This arm carries one rim claw of a three-jaw wafer clamp: 900 a year. Sizes in mm, jaw shut: x from the spindle axis, z from the guide runner's top.

- Runner: 20 wide, bearing out to x 44.5; M3 threads at x 30 and 40, y ±7.5.
- Claw: seat at z 4 from x 140, hooked over x 151; nose back to x 135 at z 8.1; M2 screws at x 143, y ±2.7.
- Link: 3 thick, on a 3 pin at x 17.5, z 2.
- Spring pin: M3, at x 41.5, y 15; pulls up to 5.1 N inward.
- Fixed pins: 4 across at x 33.5, y −15, for an adjustable shut stop; 3 across at x 50.5, y 12, met after 4.5 of opening.
- Cap: ceiling at z 6.5 to x 59, slot 14 wide.
- Lift claws pass at z −5.

A knock may load the guide to 7.3 N m about x 35.

Guide, link, spring, stops and claw all meet in this arm, so I mill it in one piece from 6061-T6 plate and anodise it.

The beam is 12 mm wide and 8 mm high. That leaves 1 mm on each side in the cap's slot, 0.5 mm under its ceiling and 3 mm over the lift claws. A channel 2 mm deep lines the arm up on its runner, but thins it to 6 mm just beyond the runner's steel. There a knock of 7.3 / 0.114 = 64 N on the claw gives 64 x 104.5 / (12 x 6² / 6) = 93 MPa, about a third of yield.

The inner end is a fork with a 3.2 mm gap for the link. Two ears spread to 18.5 mm each side: one is tapped for the spring pin, the other for a stop screw that meets the 4 mm pin. Their outer face at x 44.5 meets the limit pin. At the far end, a stepped seat and a square end face take the claw and its hook.

The part in build123d (millimetres):

```python
"""Clamp arm. z = 0 is its underside, 2 below the runner's top."""

from math import hypot
from build123d import *

UP = (0, 0, 1)
PX = (1, 0, 0)
PY = (0, 1, 0)
CUT = Mode.SUBTRACT


def grid(firsts, seconds):
    return [(a, b) for a in firsts for b in seconds]


def pair(half, middle=0):
    return middle - half, middle + half


def square(side):
    return grid(pair(side / 2), pair(side / 2))


def corners(xs, ys):
    return [(xs[0], ys[0]), (xs[1], ys[0]), (xs[1], ys[1]), (xs[0], ys[1])]


def plan(frame, points):
    """Points of a module's frame, as the frame that carries it has them."""
    return [tuple((frame * Pos(*p)).position)[:2] for p in points]


def spots(way, level, points):
    """Places of holes and screws on the face that looks along way; points give the other two coordinates."""
    k = [abs(v) for v in way].index(1)
    return [Plane((*p[:k], level, *p[k:]), z_dir=way).location for p in points]


CLEARANCE = {2: 2.4, 2.5: 2.9, 3: 3.4, 4: 4.5, 5: 5.5}
COUNTERBORE = {2: 4.2, 2.5: 5, 3: 6.5, 4: 8, 5: 10}
SLOT_PLAY = 0.12  # between the flanks of a groove and the rail, runner, shelf or tongue in it
RUNNER = {9: (20, 28.9, 10, 2), 12: (27, 45.4, 13, 3)}  # width, length, top, underside
RUNNER_THREADS = {9: (grid(pair(5), pair(7.5)), 3, 3), 12: (square(20), 3, 3.5)}
ARM_Z, ARM_W, ARM_H, ARM_PAD, ARM_SEAT = 143, 12, 8, 10, 6
ARM_RISE, ARM_STEP, ARM_END = 129, 140, 151
CLAW_SCREWS = grid([143], pair(2.7))
HUB_Z = 135
JAW_RUNNER_X = 35
ARM_ROOT, ARM_ROOT_W, ARM_FILLET, ARM_SINK = 25, 24, 2.2, 2.5
ARM_CHANNEL_X, ARM_CHANNEL_H = pair(RUNNER[9][1] / 2 + 0.55, JAW_RUNNER_X), HUB_Z + RUNNER[9][2] - ARM_Z
EAR_X, EAR_Y, EAR_END = (38.5, 44.5), 15, 18.5
SPRING_PINS = grid((17, sum(EAR_X) / 2), [EAR_Y])
SPRING_PIN_M = 3
LINK_OUT = (17.5, 147)
LINK_W = 6
CLEVIS_W = 8
CLEVIS_GAP = 3.2
ARM_CLEVIS_L = 9
PIN_D = 3


def outline(points, plane=Plane.XY):
    """A sketch through corners (a, b) or (a, b, radius)."""
    with BuildSketch(plane) as sketch:
        Polygon(*[p[:2] for p in points], align=None)
        for a, b, radius in (p for p in points if len(p) == 3):
            fillet(sketch.vertices().sort_by_distance((a, b, 0))[0], radius)
    return sketch.sketch


def slab(points, z0, z1, mode=Mode.ADD):
    extrude(outline(points, Plane.XY.offset(z0)), z1 - z0, dir=UP, mode=mode)


def profile(points, width, mode=Mode.ADD):
    """An outline in x and z, extruded evenly to both sides."""
    extrude(outline(points, Plane.XZ.offset(width / 2)), width, dir=PY, mode=mode)


def block(xs, ys, zs, radius=0, mode=Mode.ADD):
    slab([(*c, radius) if radius else c for c in corners(xs, ys)], *zs, mode)


def drill(places, d, depth):
    with Locations(*places):
        Cylinder(d / 2, depth, align=(Align.CENTER, Align.CENTER, Align.MAX), mode=CUT)


def screw_holes(places, m, depth, sink=0):
    drill(places, CLEARANCE[m], depth)
    if sink:
        drill(places, COUNTERBORE[m], sink)


def window(places, length, width, depth, radius=None):
    """A pocket or opening with corners of this radius, or else with round ends."""
    with BuildSketch(*[Plane(p) for p in places]) as sketch:
        if radius:
            RectangleRounded(length, width, radius)
        else:
            SlotOverall(length, width)
    extrude(sketch.sketch, -depth, mode=CUT)


def flanks(width):
    """A rail or runner is pushed against the first flank of its groove while it is screwed down; the second stands clear"""
    return -width / 2, width / 2 + SLOT_PLAY


def round_corners(part, points, radius):
    """Rounds the upright edges that stand at these points."""
    fillet([e for e in part.edges().filter_by(Axis.Z) if any(hypot(e.center().X - x, e.center().Y - y) < 0.01 for x, y in points)], radius)


def above(level, points):
    """Points on an upright face, with their heights counted from level."""
    return [(p[0], p[1] - level, *p[2:]) for p in points]


nose = LINK_OUT[0] - LINK_W / 2
inside_corners = [*grid([ARM_ROOT], pair(CLEVIS_W / 2)), *grid(EAR_X[:1], pair(ARM_ROOT_W / 2)), *grid(EAR_X[1:], pair(ARM_W / 2))]
with BuildPart() as part:
    profile([(ARM_ROOT, 0), (ARM_END, 0), (ARM_END, ARM_SEAT), (ARM_STEP, ARM_SEAT), (ARM_STEP, ARM_PAD),
             (ARM_RISE + ARM_PAD - ARM_H, ARM_PAD), (ARM_RISE, ARM_H), (ARM_ROOT, ARM_H)], ARM_W)
    drill(spots(UP, ARM_SEAT, CLAW_SCREWS), 2, ARM_SEAT)
    # The root under the cap: a channel that lines it up on its runner, ears for spring and stop screw, and the link's clevis
    block((ARM_ROOT, EAR_X[1]), pair(ARM_ROOT_W / 2), (0, ARM_H))
    block(EAR_X, pair(EAR_END), (0, ARM_H))
    block((nose, ARM_ROOT), pair(CLEVIS_W / 2), (0, ARM_H))
    round_corners(part, inside_corners, ARM_FILLET)
    block(ARM_CHANNEL_X, flanks(RUNNER[9][0]), (0, ARM_CHANNEL_H), mode=CUT)
    window([Pos(nose, 0, ARM_H)], 2 * ARM_CLEVIS_L, CLEVIS_GAP, ARM_H)
    drill(spots(PY, CLEVIS_W / 2, above(ARM_Z, [LINK_OUT])), PIN_D, CLEVIS_W)
    screw_holes(spots(UP, ARM_H, plan(Pos(JAW_RUNNER_X, 0), RUNNER_THREADS[9][0])), 3, ARM_H, ARM_SINK)
    drill(spots(UP, ARM_H, SPRING_PINS[1:]), SPRING_PIN_M, ARM_H)
    drill(spots(PX, EAR_X[1], [(-EAR_Y, ARM_H / 2)]), 3, EAR_X[1] - EAR_X[0])

result = part.part
```
